Two of these space the 3 mm balls between the fixed and middle members of each server rail, so 400,000 are needed a year. The raceways wrap the balls at 1.53 mm radius and leave 1.1 mm between them 2.5 mm to the rack side of the ball centres, the server's side passes 2.35 mm to the other side, and with the slide right out the stops at the two ends of the run stand 301 mm apart. In that position 88 N acts 462 mm in front of the strip's front end, one strip taking the downward and the other the upward reaction; the balls are greased, and nothing but the raceways holds them once the rail is assembled.

The load arrives as a couple, so the balls belong at the ends. I put seven in each end at 8 mm pitch, the first 4 mm from the edge. The two groups are then 244 mm apart, centre to centre. The front one takes 266 N, or 38 N a ball if they share evenly, and the rear one 177 N. Balls in the middle would add cost and carry little.

The strip only spaces the balls, so soft DC01 sheet, 0.5 mm thick, pierced, blanked and zinc plated, is enough. It is 300 mm long, 1 mm less than the run. At 4.3 mm wide it stays 0.2 mm clear of the server's side, and 0.6 mm of metal is left beside each 3.06 mm pocket. It needs no ears, because the raceways shut the balls in.

The model, in CadQuery:

```python
"""Ball strip."""

import cadquery as cq

CAGE_T, CAGE_L, STRIP_W, POCKET = 0.5, 300, 4.3, 3.06
BALL_END, BALL_PITCH, CLUSTER = 4, 8, 7  # balls at each end of a strip
STRIP_BALLS_Y = [y for k in range(CLUSTER) for y in (BALL_END + k * BALL_PITCH, CAGE_L - BALL_END - k * BALL_PITCH)]

spacer = (
    cq.Workplane("YZ")
    .box(CAGE_L, STRIP_W, CAGE_T, centered=(False, True, True))
    .edges("|X")
    .fillet(1)
)
pockets = (
    cq.Workplane("YZ")
    .pushPoints([(y, 0) for y in STRIP_BALLS_Y])
    .circle(POCKET / 2)
    .extrude(CAGE_T, both=True)
)

result = spacer.cut(pockets)
```
